- Job: close one end of a worm gearbox and hold the worm's end bearing in place.
- Datum: the worm's axis and the housing's flat end face.
- Housing: bore 35 mm; four M3 threads, 8 mm deep, at ±16 mm across and ±19 mm up and down.
- Bearing: angular contact, 17 × 35 × 10 mm. Its outer ring ends 4 mm inside the face. The inner ring turns and must not be touched. Preload is set by shimming at assembly.
- Load: the worm's thrust, 270 Nm on a wheel of 50 mm pitch radius, so 5.4 kN outward at peak.
- Room on the face: 21 mm to one side of the axis, 29 mm to the other, 23.5 mm up and 24 mm down. On the 21 mm side the housing is bolted flat against the hull's side plate, so nothing may stand past it.
- Surroundings: grease inside, a closed hull outside.
- Needed: 240 a year.

The thrust of 5.4 kN has to go from the bearing's outer ring into four small screws. Each M3 takes 1.35 kN, or 270 MPa on its 5 mm² stress area, well within what a class 12.9 screw bears.

The cap is milled from 6061 in two set-ups: a plate of 41 × 46 × 6 mm with a ring-shaped spigot. The spigot is 34.96 mm across, so it centres in the 35 mm bore, and 4.5 mm long, so it reaches the bearing over the shims. Its 29 mm bore keeps it on the outer ring and clear of the turning one. A small chamfer leads it in. A 4 mm spigot would only just reach the ring with the plate hard on the housing, so any shim under the plate would leave the bearing loose. With the 0.5 mm more, shims of about 0.5 mm under the plate, cut to its outline, set the preload.

With a 6 mm plate over 0.5 mm of shims, a 12 mm screw engages 5.5 mm of thread, 1.8 diameters, in the housing. The outline has corners of 3 mm and stays 0.5 mm inside the housing's edge on the narrow side. A plate 42 mm wide would be flush there, with no clearance to the hull's side plate: a cap milled slightly too wide would hold the gearbox off it.

The model, in CadQuery:

```python
"""Worm cap."""

import cadquery as cq

CLEARANCE = {2: 2.4, 2.5: 2.9, 3: 3.4, 4: 4.5, 5: 5.5, 6: 6.6}
LEAD_IN = 0.5
WORM_CAP = 6
WORM_CAP_SCREWS = [(-16, -19), (-16, 19), (16, -19), (16, 19)]


def worm_lid(thickness):
    """A plate with a spigot that holds a worm bearing's outer ring."""
    plate = (
        cq.Workplane("XY")
        .rect(41, 46)  # 0.5 clear of the hull's side plate
        .extrude(thickness)
        .edges("|Z")
        .fillet(3)
    )
    spigot = (
        cq.Workplane("XY")
        .circle(17.48)
        .circle(14.5)
        .extrude(-4.5)  # 4 to the bearing, and 0.5 for the shims under the plate
        .faces("<Z")
        .edges(cq.selectors.RadiusNthSelector(-1))
        .chamfer(LEAD_IN)
    )
    return plate.union(spigot)


def make_worm_cap():
    return (
        worm_lid(WORM_CAP)
        .faces(">Z")
        .workplane(origin=(0, 0, WORM_CAP))
        .pushPoints(WORM_CAP_SCREWS)
        .hole(CLEARANCE[3], WORM_CAP)
    )


result = make_worm_cap()
```
